The forks of a narrow-aisle truck turn on an upright shaft. Its lower bearing sits in a housing that is open underneath, close to the floor, and needs a lid. Sizes are from the housing's lower face.

- Housing flange: 192 mm in diameter, with six M10 screws on a 170 mm circle. The same screws are to hold the lid.
- The shaft's end, 94 mm in diameter, stands 4 mm out of the housing and turns through 180°.
- A laser scanner sits 57 mm below the face, and needs some air above it.
- The lid carries none of the fork load. It must keep grease in, and dust, splashes and knocks out.
- It comes off when the bearing is inspected.
- -10 to 45 °C; 150 a year.

The shaft's end stands 4 mm proud, so a flat disc would rub on it. I turn a recess 110 mm in diameter and 8 mm deep into the upper face. It clears the end by 4 mm below and 8 mm all round, and leaves some room for grease.

Below the recess 7 mm of S355 remains. No fork load reaches it, so this thickness is there for knocks from things lying on the floor. The rim is 15 mm thick and 192 mm in diameter, flush with the housing's flange. Six 11 mm holes on the 170 mm circle let the housing's own screws pass through.

With the heads of its screws the cap hangs 25 mm below the face, and the scanner keeps 32 mm of air.

A disc is sawn from bar, then turned and drilled. Sheet would do as a plain lid, but not with the recess, unless it were pressed, and 150 a year don't pay for that tool.

The model, in build123d:

```python
"""Swivel cap, drawn upside down: z = 0 is its upper face, against the housing's lower face, and z runs downward from there."""

import math
from build123d import *

HOUSING_CIRCLE = 170
FLANGE_D = 192
FLANGE_T = 15
CLEAR = {3: 3.4, 4: 4.5, 5: 5.5, 6: 6.6, 8: 9, 10: 11, 12: 13.5, 14: 15.5, 16: 17.5, 20: 22}
PLAN = Plane.XY
FACE = Plane.XZ
ADD = Mode.ADD
CUT = Mode.SUBTRACT


def outline(plane, *corners):
    """A closed outline through corners (u, v), or (u, v, radius) where they are round."""
    with BuildSketch(plane) as sketch:
        Polygon(*[corner[:2] for corner in corners], align=None)
        for u, v, radius in [corner for corner in corners if len(corner) > 2]:
            fillet(sketch.vertices().sort_by_distance((u, v, 0))[0], radius)
    return sketch.sketch


def circles(plane, d, *centres):
    with BuildSketch(plane) as sketch:
        with Locations(*centres):
            Circle(d / 2)
    return sketch.sketch


def bolt_circle(d, count, start=0):
    return [(d / 2 * math.cos(angle), d / 2 * math.sin(angle)) for angle in [math.radians(start + 360 * k / count) for k in range(count)]]


def turned(*profile, mode=ADD):
    """A body of revolution about z, from corners (radius, z)."""
    revolve(outline(FACE, *profile), Axis.Z, mode=mode)


HOUSING_SCREWS = bolt_circle(HOUSING_CIRCLE, 6)

with BuildPart() as p:
    turned((0, 8), (55, 8), (55, 0), (FLANGE_D / 2, 0), (FLANGE_D / 2, FLANGE_T - 1), (FLANGE_D / 2 - 1, FLANGE_T), (0, FLANGE_T))
    extrude(circles(PLAN, CLEAR[10], *HOUSING_SCREWS), FLANGE_T, mode=CUT)

result = p.part
```
